The plastic skirt round a serving robot's base is screwed to the chassis at six places, and comes off for service. Design the piece that joins the two at each place.

Take the chassis plate's top as height zero, and measure inward from the skirt's inner face.
1. The skirt's M5 screw comes in from outside, 20 mm up. Its thread must stay with the chassis, as only the outside can be reached.
2. At that height the skirt's wall leans inward by 3 degrees toward the top.
3. The plate has an M5 thread 21 mm inward from the skirt's face.
4. The robot can push against an obstacle with 150 N; assume that one piece takes it all, inward, at the skirt's screw.
5. Mop water gets in under the hem.
6. Yearly need: 360.

An angle does this: a foot on the plate and an upright behind the skirt, laser-cut from S235 and bent once. The upright leans 3 degrees, so the skirt's wall stays parallel to it and isn't pulled out of shape.

The gauge follows from the push. 150 N at 20 mm is 3 N m, and the weakest section is the 28 mm wide foot at its 5.5 mm hole. In 2.28 mm sheet that gives 154 MPa. In 1.52 mm it would be about 346 MPa, past the steel's 235.

2.28 mm holds fewer than three turns of an M5 thread, so the upright has a 7 mm hole for a blind rivet nut. This hole is drilled after bending, which lets its height be measured from the foot. Zinc plating deals with the mop water.

CAD program (build123d, mm):

```python
"""Skirt bracket. At the screw's height, x = 0 lies 1 mm inward from the skirt's inner face: the rivet nut's head fills that gap."""

import math
from build123d import *

SHEET = 2.28
CLEAR = {3: 3.4, 4: 4.5, 5: 5.5, 6: 6.6, 8: 9, 10: 10.5}
RIVET_HOLE = 7
SKIRT_LEAN = 3
BRACKET_W, BRACKET_FOOT, BRACKET_H, BRACKET_HOLE = 28, 29, 34, 20
sin, cos, tan = (lambda a, f=f: f(math.radians(a)) for f in (math.sin, math.cos, math.tan))


def bore(part, d, places, depth=None, mode=Mode.SUBTRACT):
    """Holes along z at those places: through the piece, or down to a depth."""
    tool = Solid.make_cylinder(d / 2, depth or 400, Plane.XY.offset(-(depth or 200)))
    part._add_to_context(*[(p if isinstance(p, Location) else Pos(*p)) * tool for p in places], mode=mode)


def folded(corners, t, inside=None):
    """The section in XZ of sheet t thick whose middle follows the corners; the inside bend radius is t, unless given."""
    with BuildSketch(Plane.XZ) as section:
        with BuildLine():
            FilletPolyline(*corners, radius=(inside or t) + t / 2)
        trace(line_width=t)
    return section.sketch


def bracket_fold(lean):
    """The upright's outer face passes x = 0 at its screw."""
    x = lambda z: (BRACKET_HOLE - z) * tan(lean) - SHEET / 2 / cos(lean)
    return [(-BRACKET_FOOT, SHEET / 2), (x(SHEET / 2), SHEET / 2), (x(BRACKET_H), BRACKET_H)]


def bracket_nut(lean):
    return Pos(0, 0, BRACKET_HOLE) * Rot(0, 90 - lean, 0)


lean = SKIRT_LEAN

with BuildPart() as bracket:
    extrude(folded(bracket_fold(lean), SHEET), amount=BRACKET_W / 2, both=True)
    bore(bracket, CLEAR[5], [(-BRACKET_HOLE, 0)])
    bore(bracket, RIVET_HOLE, [bracket_nut(lean) * Pos(0, 0, 1)], 5)

result = bracket.part
```
